Two levelling feet at the front of a 99 kg cabinet, which may also carry 250 N on top, need a stiff seat on its 2 mm sheet base; one foot may take 750 N on an uneven floor. From the cabinet's front left corner, the M10 feet stand 29 and 352 mm to the right and 60 mm back. Each turns in a weld nut with a 12.5 mm pilot and is locked by a nut from above. An M10 floor anchor passes 75 mm to the right on the same line. Flanges of the base leave room from 4 to 379 mm across. A side rail, whose top is 18 mm above the base, butts against the part 90 mm back and should be level with it. A door stay's bracket, 50 mm square, is welded on top. 150 a year are needed.

Sheet of 2 mm alone would dish under a foot, so I put a folded channel over it and weld it down. Base and channel then form a closed box beam, 60 mm wide and 20 mm high, of which the channel is 18 mm. The channel's height matches the side rail, and the width brings the rear flank to 90 mm back, where the rail butts. It also leaves 5 mm on each side of the 50 mm bracket.

The material is DC01 steel, 2 mm, laser cut and bent, and powder coated with the body. It runs from 7 to 376 mm across, which leaves 3 mm to the base's flange at either end. The flanges' bends, 2 mm in inner radius, leave the base flat only from 6 to 377 mm, so the channel ends 1 mm short of the bend on both sides. If it began at 5 mm, the flanks' left ends would stand 1 mm into the bend, which would hold the channel up by 0.27 mm there.

The web has two 12.5 mm holes for the weld nuts. The nuts go underneath, inside the box, so that a loaded foot presses them against the sheet and doesn't pull on their welds. An 11 mm hole lets the anchor through.

The model, in build123d:

```python
"""Front channel. The origin is on the floor under the cabinet's front left corner; the base's top is at z = 17."""

from build123d import *

T, R = 2, 2  # thickness and inner bend radius
MID = T / 2
CLEAR_M10 = 11
CLINCH_HOLE = 5.4
WIDTH = 381
FLOOR_GAP = 15
STEP_X = 88
RIM = 20
CHANNEL_W, CHANNEL_H, CHANNEL_IN = 60, RIM - T, 5
FRONT_CHANNEL_Y, STEP_CHANNEL_Y, SUPPLY_CHANNEL_Y, REAR_CHANNEL_Y = 60, 395, 463, 783
FOOT_IN = 29
WELD_NUT_HOLE = 12.5
DECK_Z = FLOOR_GAP + T + CHANNEL_H
SUPPLY_X = 195
RIGHT = (1, 0, 0)
ABOVE = (0, 0, 1)


def seat(x, y, z, facing):
    """A place on an upright face: its z points out of the face, its y up."""
    return Plane((x, y, z), x_dir=Vector(ABOVE).cross(Vector(facing)), z_dir=facing).location


def corners(place, spacing):
    return [place * at for at in GridLocations(*spacing, 2, 2).local_locations]


FEET = [Pos(FOOT_IN, FRONT_CHANNEL_Y), Pos(WIDTH - FOOT_IN, FRONT_CHANNEL_Y), Pos(STEP_X + FOOT_IN, REAR_CHANNEL_Y),
        Pos(WIDTH - FOOT_IN, REAR_CHANNEL_Y), Pos(FOOT_IN, STEP_CHANNEL_Y)]
ANCHORS = [Pos(75, FRONT_CHANNEL_Y), Pos(305, REAR_CHANNEL_Y)]
SUPPLY_SEAT = Pos(SUPPLY_X, (SUPPLY_CHANNEL_Y + REAR_CHANNEL_Y) / 2, DECK_Z)
SUPPLY_SCREWS = (100, REAR_CHANNEL_Y - SUPPLY_CHANNEL_Y)


def section(*points):
    """The section of a bent sheet, from the corners of its middle line."""
    with BuildSketch(mode=Mode.PRIVATE) as sketch:
        with BuildLine():
            FilletPolyline(*points, radius=R + MID)
        trace(line_width=T)
    return sketch.sketch


y = FRONT_CHANNEL_Y
left = CHANNEL_IN + T  # the base's left flange stands T further in than its right one
right = WIDTH - CHANNEL_IN

side = CHANNEL_W / 2 - MID
with BuildPart(mode=Mode.PRIVATE) as part:
    with BuildSketch(seat(left, y, DECK_Z, RIGHT)):
        add(section((-side, -CHANNEL_H), (-side, -MID), (side, -MID), (side, -CHANNEL_H)))
    extrude(amount=right - left)
    for places, d in ((FEET, WELD_NUT_HOLE), (ANCHORS, CLEAR_M10), (corners(SUPPLY_SEAT, SUPPLY_SCREWS), CLINCH_HOLE)):
        with Locations(*places):
            Hole(d / 2)

result = part.part
```
